Between a servo motor and a strain wave reducer we need a piece that centres one on the other and keeps the reducer's grease out of the motor. A robot has two such joints, one with the motor below and one with it above; 800 pieces a year.

Datum: the motor's flange face, z toward the reducer.
- Motor: 80 mm square with its corners rounded to a 106 circle, pilot 70 and 3 high, four 6.6 holes on a 90 circle in a 9 mm flange. Its shaft has a 22 mm journal up to z = 18.
- Reducer housing: face at z = 12, bore 82 and 12 deep, four M5 threads on a 120 circle. A free circle of 132 surrounds it.
- The reducer's input hub, 44 across, turns from z = 18 upward.
- The lower motor comes out sideways, with this piece on it, through a window 104 wide in the robot's pedestal.

The motor weighs 2.4 kg and reacts up to 6 N m. Misalignment wears the reducer, so pilots may have 0.02 mm of play at most.

Alignment and sealing decide this part. It is turned from 6061, because both pilots are round and must share one axis. The motor's pilot is bored while a collet holds the finished spigot.

The flange is 130 across and 12 thick, which sets the housing face at z = 12. The 81.98 spigot enters the 82 bore by 8 mm. The motor screws into M6 threads through the flange: an M6 x 20 leaves 11 mm of engagement, 1.8 diameters, which suits aluminium.

Grease has two ways out. A 22 x 35 x 7 lip seal sits in a bore from z = 7 to 14 and runs on the journal. An O-ring of 2 mm cord lies in a groove with a 78.8 root, so the 82 bore squeezes it to 1.6 mm, or 20 %. Above the seal the part opens to 60 mm, 3 mm below the turning hub. Two flats stand 100 apart, so that the piece passes the 104 window with 2 mm to spare on each side. The surface is anodised, with the fits masked.

CAD program (build123d, mm):

```python
"""Motor adapter."""

import math
from build123d import *

CLEAR = {3: 3.4, 4: 4.5, 5: 5.5, 6: 6.6, 8: 9}
LEAD_IN = 0.5
PILOT_FIT = 0.02
SEAT_BORE = 82
ADAPTER_D, ADAPTER_FLATS, ADAPTER_T, ADAPTER_SPIGOT, ADAPTER_PCD = 130, 100, 12, 8, 120
ADAPTER_GROOVE, SEAL, SEAL_Z, GREASE_ROOM = (78.8, 14.5, 17.2), (22, 35, 7), 7, 60  # O-ring 79 x 2; lip seal 22 x 35 x 7
BIG_MOTOR = dict(side=80, corner=53, length=115, flange=9, pilot=70, pcd=90, bolt=6, shaft=19, journal=22, reach=37, key=(28, 14), tap=(6, 16), brake=0,
                 sockets=42, plugs={"Motor plug": 8, "Encoder plug": -8})
BOTTOM = (Align.CENTER, Align.CENTER, Align.MIN)


def polar(r, degrees, centre=(0, 0)):
    return centre[0] + r * math.cos(math.radians(degrees)), centre[1] + r * math.sin(math.radians(degrees))


def bolt_circle(d, count, start=0, centre=(0, 0)):
    return [polar(d / 2, start + 360 * k / count, centre) for k in range(count)]


def corners(size, centre=(0, 0)):
    return [(centre[0] + i * size[0] / 2, centre[1] + j * size[1] / 2) for i, j in ((1, 1), (-1, 1), (-1, -1), (1, -1))]


def outline(points, plane=Plane.XY):
    """A sketch through (u, v) or (u, v, corner radius)."""
    if sum(p[0] * q[1] - p[1] * q[0] for p, q in zip(points, [*points[1:], points[0]])) < 0:
        points = points[::-1]
    with BuildSketch() as sketch:
        with BuildLine():
            Polyline([p[:2] for p in points], close=True)
        make_face()
        for u, v, radius in (p for p in points if len(p) > 2 and p[2]):
            fillet(sketch.vertices().sort_by_distance((u, v, 0))[0], radius)
    return plane * sketch.sketch


def plate(size, radius=0, centre=(0, 0), plane=Plane.XY):
    return outline([(*p, radius) for p in corners(size, centre)], plane)


def turn(*points, mode=Mode.ADD):
    """Revolves the half section (r, z) about Z."""
    revolve(outline(points, Plane.XZ), Axis.Z, mode=mode)


def bosses(points, d, z0, z1, plane=Plane.XY, mode=Mode.ADD):
    with Locations([plane.location * Pos(u, v, min(z0, z1)) for u, v in points]):
        Cylinder(d / 2, abs(z1 - z0), align=BOTTOM, mode=mode)


def holes(points, d, z0, z1, plane=Plane.XY):
    bosses(points, d, z0, z1, plane, Mode.SUBTRACT)


ADAPTER_BOLTS = bolt_circle(ADAPTER_PCD, 4, 45)


def motor_bolts(motor):
    return bolt_circle(motor["pcd"], 4, 45)


def adapter_section():
    """Outside and inside of the motor adapter as (r, z), from the motor's face."""
    rim, spigot, top, seal = ADAPTER_D / 2, (SEAT_BORE - PILOT_FIT) / 2, ADAPTER_T + ADAPTER_SPIGOT, SEAL_Z + SEAL[2]
    pilot, seat = BIG_MOTOR["pilot"] / 2, SEAL[1] / 2
    outside = [(rim - LEAD_IN, 0), (rim, LEAD_IN), (rim, ADAPTER_T - LEAD_IN), (rim - LEAD_IN, ADAPTER_T), (spigot, ADAPTER_T), (spigot, top - 1), (spigot - LEAD_IN, top)]
    inside = [(pilot + LEAD_IN, 0), (pilot, LEAD_IN), (pilot, 4), (14, 4), (14, SEAL_Z), (seat, SEAL_Z), (seat, seal), (seat + LEAD_IN, seal + 1), (GREASE_ROOM / 2, seal + 1), (GREASE_ROOM / 2, top)]
    return outside, inside


outside, inside = adapter_section()
root, low, high = ADAPTER_GROOVE
with BuildPart() as adapter:
    turn(*outside, *inside[::-1])
    turn((root / 2, low), (SEAT_BORE, low), (SEAT_BORE, high), (root / 2, high), mode=Mode.SUBTRACT)
    extrude(plate((2 * ADAPTER_D, ADAPTER_FLATS)), ADAPTER_T + ADAPTER_SPIGOT, mode=Mode.INTERSECT)
    holes(ADAPTER_BOLTS, CLEAR[5], 0, ADAPTER_T)
    holes(motor_bolts(BIG_MOTOR), BIG_MOTOR["bolt"], 0, ADAPTER_T)

result = adapter.part
```
